Design the fixed housing of a folding-handle lock for outdoor cabinet doors, 50,000 a year. Measured from the spindle's axis, at one end centre of the door's round-ended 155.5 x 30.5 mm cut-out, and inward from the door's outside face, it holds a sealed 13.9 mm spindle (23 mm head, washer seat at 7.15 mm, 15 mm snap ring centred at 18.15 mm, stop plate at 19.65 mm), a 24 x 149 mm handle from -11.35 to 0.65 mm, its 22.6 mm lock housing 103 mm along and 18.15 mm deep, a catch plate at 10.65 mm on M3 screws at (±7.5, 123.5), and M4 cover screws at (±9, 20), (±9, 70) and (0, 136). It must squeeze a 2 mm foam gasket by a third on 1.5 to 3 mm sheet, stop the plate's 4.5 mm wide, 11 mm radius tab a quarter turn apart at 12.3 N m, and take a 6 mm padlock shackle 47 mm along, over the handle, which has a window 8 mm wide and 24 mm long centred there.

Trough, pocket, spindle boss, stops and lug in one piece call for a die casting. Zinc gives walls of about 2 mm and strong threads; it is powder coated with the bore masked.

A land 32.8 mm wide and 1.35 mm high overlaps the cut-out's edge by 1.1 mm. It leaves the 2 mm foam 33% squeezed, whatever the sheet. Behind it the tub is 30 mm wide, 0.25 mm clear a side.

The trough is 27 mm wide, so its walls keep the shut handle from turning. The pocket behind it is closed, and the screw holes are blind, so water stays outside.

Two stops, 2.7 mm high, stand on the boss. The tab's flank meets them over about 1.7 mm, 9.75 mm out on average: 1.26 kN on 4.6 mm2 is 274 MPa, above zinc's tensile yield, so this needs a test.

The lug's 8 mm hole starts 2 mm above the handle's face and has 4 mm of metal round it. Bore, lug hole and threads are drilled after casting.

The model, in CadQuery:

```python
"""Body. The origin is on the spindle's axis in the flange's back face, 1.35 mm outside the door's outside face; +z runs into the cabinet, the handle lies along -y."""

from math import cos, radians, sin, tan
import cadquery as cq

DRAFT, CORE_DRAFT, TUB_DRAFT = 1, 0.5, 2
FOOT_Y = -125  # centre of the far round end
POINT = tan(radians(31))  # height of a 118 degree point per mm of radius
FLANGE_W, RIM_Z, FLANGE_R = 40, -6.5, 5
TROUGH_W, TROUGH_Z, FLOOR = 27, 3.5, 2.5
TUB_W = 30  # passes a door cut-out of 155.5 x 30.5
LAND_W, LAND_Z = 32.8, 1.35  # bears on the door, so that any door squeezes the gasket by a third
POCKET_Y, POCKET_W, POCKET_Z = (-96, -116), 25.8, 20
WELL_D, WELL_Z, WELL_WALL = 24, 8.5, 2
BOSS_D, BOSS_Z, BORE_D = 24.5, 21, 14
RING_BORE, RING_FLOOR = 16.4, 18.8  # room for the spindle's snap ring
STOP_D, STOP_H, STOP_PLAY = 18.4, 2.7, 0.1  # the play takes the powder coat
LUG_Y, LUG_Z, LUG_R, LUG_T, LUG_LEAN, SHACKLE_D = -47, -16, 8, 6, 7, 8  # takes a padlock with a 6 mm shackle
POST_D, POST_Z, END_POST_Z = 8, 17, 16
SCREWS = [(x, y) for y in (-20, -70) for x in (-9, 9)]
END_SCREW = (0, -136)
LEDGE_Z = 12
CATCH_SCREWS = [(x, -123.5) for x in (-7.5, 7.5)]
BACK_Z = 2
TAB_W = 4.5


def oval(y0, y1, width, z0, z1, draft=DRAFT):
    """A round-ended prism between the centres y0 and y1 that narrows from z0 to z1."""
    return (
        cq.Workplane("XY", origin=(0, (y0 + y1) / 2, z0))
        .slot2D(y0 - y1 + width, width, 90)
        .extrude(z1 - z0, taper=draft)
    )


def peg(spots, d, z0, z1, draft=DRAFT):
    return (
        cq.Workplane("XY", origin=(0, 0, z0))
        .pushPoints(spots)
        .circle(d / 2)
        .extrude(z1 - z0, taper=draft)
    )


def level(body, z):
    return body.faces("|Z").filter(lambda f: abs(f.Center().z - z) < 0.01)


def inner_edges(body, z):
    return body.newObject(level(body, z).val().innerWires()[0].Edges())


def drill(body, holes):
    for hole in holes:
        r, depth = hole["d"] / 2, hole["depth"]
        at, along = cq.Vector(*hole["at"]), cq.Vector(*hole["along"])
        body = body.cut(cq.Solid.makeCylinder(hole.get("ream", 2 * r) / 2, depth, at, along))
        body = body.cut(cq.Solid.makeCone(r, 0, r * POINT, at + along * depth, along))
        if "tap" in hole:
            body = body.cut(cq.Solid.makeCylinder(hole["tap"] / 2, hole["tap_depth"], at, along))
        if mouth := hole.get("countersink"):
            body = body.cut(cq.Solid.makeCone(mouth / 2, 0, mouth / 2, at, along))
    return body


BODY_HOLES = [
    dict(at=(0, 0, WELL_Z), along=(0, 0, 1), d=13.5, depth=BOSS_Z - WELL_Z + 4, ream=BORE_D, countersink=BORE_D + 1),
    dict(at=(LUG_T / 2, LUG_Y, LUG_Z), along=(-1, 0, 0), d=SHACKLE_D, depth=LUG_T + 1, countersink=SHACKLE_D + 2),
    dict(at=(-LUG_T / 2, LUG_Y, LUG_Z), along=(1, 0, 0), d=SHACKLE_D, depth=LUG_T / 2, countersink=SHACKLE_D + 2),
    *[dict(at=(x, y, POST_Z), along=(0, 0, -1), d=3.3, depth=11.3, tap=4, tap_depth=10.2) for x, y in SCREWS],
    dict(at=(*END_SCREW, END_POST_Z), along=(0, 0, -1), d=3.3, depth=11.2, tap=4, tap_depth=10.1),
    *[dict(at=(x, y, LEDGE_Z), along=(0, 0, 1), d=2.5, depth=7.7, tap=3, tap_depth=6.9) for x, y in CATCH_SCREWS],
]


def padlock_lug():
    root_z = TROUGH_Z + 1
    dy, dz = LUG_R * cos(radians(LUG_LEAN)), LUG_R * sin(radians(LUG_LEAN))
    root = dy + (root_z - LUG_Z + dz) * tan(radians(LUG_LEAN))
    lug = (
        cq.Workplane("YZ", origin=(-LUG_T, 0, 0))
        .moveTo(LUG_Y - dy, LUG_Z - dz)
        .threePointArc((LUG_Y, LUG_Z - LUG_R), (LUG_Y + dy, LUG_Z - dz))
        .lineTo(LUG_Y + root, root_z)
        .lineTo(LUG_Y - root, root_z)
        .close()
        .extrude(2 * LUG_T)
    )
    plate = (
        cq.Workplane("XY", origin=(0, LUG_Y, root_z))
        .rect(LUG_T, -2 * LUG_Y)
        .extrude(LUG_Z - LUG_R - 1 - root_z, taper=DRAFT)
    )
    lug = lug.intersect(plate)
    return lug.edges().filter(lambda e: abs(e.Center().x) > 1 and e.Center().z < 0).fillet(1)


def turn_stops():
    z0, z1 = BOSS_Z - 1, BOSS_Z + STOP_H
    ring = peg([(0, 0)], BOSS_D - 0.2, z0, z1, CORE_DRAFT).cut(peg([(0, 0)], STOP_D, z0, z1, -CORE_DRAFT))
    middle = (TAB_W + BOSS_D) / 2 + STOP_PLAY
    quarters = (
        cq.Workplane("XY", origin=(0, 0, z0))
        .pushPoints([(middle, middle), (-middle, -middle)])
        .rect(BOSS_D, BOSS_D)
        .extrude(z1 - z0, taper=CORE_DRAFT)
    )
    return ring.intersect(quarters)


def body_casting():
    body = oval(0, FOOT_Y, FLANGE_W, 0, RIM_Z, TUB_DRAFT)
    body = body.faces("<Z").edges().fillet(FLANGE_R)
    body = body.union(oval(*POCKET_Y, TUB_W, 0, POCKET_Z + FLOOR, TUB_DRAFT))
    body = body.faces(">Z").edges().fillet(1.5)
    body = body.union(oval(0, FOOT_Y, TUB_W, 0, TROUGH_Z + FLOOR, TUB_DRAFT))
    body = body.union(oval(POCKET_Y[1], FOOT_Y, TUB_W, 0, END_POST_Z, TUB_DRAFT))
    body = body.union(oval(0, FOOT_Y, LAND_W, 0, LAND_Z, TUB_DRAFT))
    body = inner_edges(body, LAND_Z).fillet(0.3)
    body = body.union(peg([(0, 0)], WELL_D + 2 * WELL_WALL, TROUGH_Z, WELL_Z + WELL_WALL))
    body = body.union(peg([(0, 0)], BOSS_D, BOSS_Z, WELL_Z, -DRAFT))
    body = level(body, BOSS_Z).edges().fillet(0.6)
    body = body.union(peg(SCREWS, POST_D, TROUGH_Z, POST_Z))
    body = body.union(turn_stops())  # two stops, a quarter turn and a tab apart
    body = body.faces(">Z").edges().sort(lambda e: e.Length())[-2:].fillet(0.6)
    body = body.cut(oval(0, FOOT_Y, TROUGH_W, RIM_Z, TROUGH_Z))
    body = inner_edges(body, RIM_Z).fillet(0.6)
    body = level(body, TROUGH_Z).edges().fillet(0.3)
    body = body.cut(oval(*POCKET_Y, POCKET_W, TROUGH_Z, POCKET_Z, TUB_DRAFT))
    body = level(body, POCKET_Z).edges().fillet(1)
    body = body.cut(oval(POCKET_Y[1], FOOT_Y, POCKET_W, TROUGH_Z, LEDGE_Z, TUB_DRAFT))
    body = body.cut(peg([(0, 0)], WELL_D, TROUGH_Z, WELL_Z))
    body = body.cut(peg([(0, 0)], BORE_D - 0.6, WELL_Z, BOSS_Z))
    body = body.cut(peg([(0, 0)], RING_BORE, RING_FLOOR, BOSS_Z, -DRAFT))
    body = body.union(peg(CATCH_SCREWS, 6, LEDGE_Z, POCKET_Z + 0.5, -DRAFT))
    body = body.union(peg([END_SCREW], 7.6, LEDGE_Z, BACK_Z + 0.6))  # keeps the end screw's hole blind
    return body.union(padlock_lug())


result = drill(body_casting(), BODY_HOLES)
```
